- 60 a year, for the battery hatch of a survey drone, opened by hand at every battery change.
- This is the front half of the hatch. Datum: centre of the opening's front edge, on the flat roof; distances in mm.
- Opening: 109.5 wide at the front edge, 98 wide at 117.5 aft, front corners of radius 9. The roof is flat to 45 either side, then curves down at radius 35.
- Rear half: joined on at 117.5 aft, with the same outer surface.
- Latch: its housing hangs under this piece on two 2.2 mm tapping screws, 7 either side, 21 aft, with 5 of thread each. The housing is 8.4 wide between them, and its screwed face lies 5 below the hatch's underside. Behind the screws it has a shelf 19.2 wide against that underside, whose front edge, bevelled at 45°, meets it 30 aft.
- The latch's thumb piece is 3.7 wide. It comes up through the hatch from 1 to 8 aft, and slides 4 further aft.
- Load: a thumb pressing it shut with up to 35 N.
- Sun and dust.

A thumb pushes this lid shut at every battery change, so it must be light without caving in. I make it a 1.15 mm shell that lies on the roof and overlaps the opening by 5 mm. Two cross ribs, 80 and 98 mm aft, bear the thumb. Lips along both sides hang 5 to 6 mm into the opening with 0.4 mm of clearance, and keep the lid from sliding sideways.

Sintered PA12 forms shell, lips, ribs and bosses in one piece without a tool. The rear edge carries a 1.2 mm rib as a bonding face for the other half.

The thumb piece gets a slot 4.2 mm wide and 11 mm long, enough for its full 4 mm slide. Two bosses, 5.2 mm wide, flank the latch housing. Their 1.7 mm pilot holes end about 1 mm under the outer surface, so no screw shows. A 45° ramp behind each boss stops the housing as it slides in.

CAD program (OpenSCAD, mm):

```openscad
/*
Front hatch.

x runs across, y aft from the drone's nose tip, z up from the ground; the brief's datum is at (0, 234, 160).
The pod is the drone's body.
*/

$fn = 192;
eps = 0.01;

BOND = 0.1;  // gap between the hatch and the roof
// heights of belly and roof, half width, corner radius
BELLY = 30;
ROOF = 160;
POD_HALF = 80;
SHOULDER = 35;
NOSE_SEAM = 148;
CREASE = 558;
FLANGE_T = 1.2;
HATCH_Y = [229, 466];
HATCH_SPLIT = 351.5;
HATCH_HALF = [60, 48.5];
HATCH_R = 14;
HATCH_T = 1.15;
HATCH_LAP = 5;
HATCH_Z = ROOF + BOND;
HATCH_RIB_Y = [314, 332];
BOLT_THROW = 4;
BOLT_KNOB = [235, 242];
HOUSING_SCREW_X = 7;
HOUSING_SCREW_Y = 255;
BOSS_H = 5;
TAPPING_CORE = 1.7;

// The pod from the nose seam to a station, solid.
module pod_body(back, grow) {
    translate([0, back, (BELLY + ROOF) / 2])
        rotate([90, 0, 0])
            linear_extrude(back - NOSE_SEAM)
                offset(r = SHOULDER + grow)
                    square([2 * (POD_HALF - SHOULDER), ROOF - BELLY - 2 * SHOULDER], center = true);
}

module hatch_outline(inset = 0) {
    offset(delta = -inset)
        offset(r = HATCH_R)
            offset(delta = -HATCH_R)
                polygon([
                    [-HATCH_HALF[0], HATCH_Y[0]], [HATCH_HALF[0], HATCH_Y[0]],
                    [HATCH_HALF[1], HATCH_Y[1]], [-HATCH_HALF[1], HATCH_Y[1]]
                ]);
}

// A strip across the hatch, centred on y.
module strip(y, thickness) {
    translate([-POD_HALF, y - thickness / 2])
        square([2 * POD_HALF, thickness]);
}

// Lips inside the opening, with the ribs between them.
module lips() {
    inset = HATCH_LAP + 0.4;
    lip_front = HATCH_Y[0] + 30;
    lip_back = HATCH_Y[1] - 30;

    translate([0, 0, ROOF - 6])
        linear_extrude(10)
            intersection() {
                difference() {
                    hatch_outline(inset);
                    hatch_outline(inset + HATCH_T);
                }
                translate([-POD_HALF, lip_front])
                    square([2 * POD_HALF, lip_back - lip_front]);
            }

    translate([0, 0, ROOF - 5])
        linear_extrude(6)
            intersection() {
                hatch_outline(inset + HATCH_T / 2);
                union() {
                    strip(HATCH_SPLIT, 2 * FLANGE_T);  // the halves are bonded here
                    for (y = HATCH_RIB_Y)  // bear the thumb that presses it shut
                        strip(y, HATCH_T);
                }
            }
}

// The front half of the hatch: a shell that lies on the roof, with lips inside the opening.
module hatch() {
    difference() {
        intersection() {
            translate([0, 0, ROOF - 8])
                linear_extrude(12)
                    hatch_outline();
            pod_body(HATCH_SPLIT, BOND + HATCH_T);
        }
        difference() {
            pod_body(CREASE, BOND);
            lips();
        }
    }
}

front = HOUSING_SCREW_Y - 4;
back = HOUSING_SCREW_Y + 4;
low = HATCH_Z - BOSS_H;
high = HATCH_Z + 0.5;

module boss() {
    translate([-2.6, 0, 0])
        rotate([90, 0, 90])
            linear_extrude(5.2)
                polygon([[front, high], [front, low], [back, low], [back + high - low, high]]);
}

difference() {
    union() {
        hatch();
        for (x = [-HOUSING_SCREW_X, HOUSING_SCREW_X])  // the bolt's housing slides in between these bosses and stops on their ramps
            translate([x, 0, 0])
                boss();
    }

    translate([-2.1, BOLT_KNOB[0], ROOF - 3])
        cube([4.2, BOLT_KNOB[1] + BOLT_THROW - BOLT_KNOB[0], 6]);

    for (x = [-HOUSING_SCREW_X, HOUSING_SCREW_X])
        translate([x, HOUSING_SCREW_Y, low - eps])
            cylinder(d = TAPPING_CORE, h = BOSS_H + 0.2 + eps);
}
```
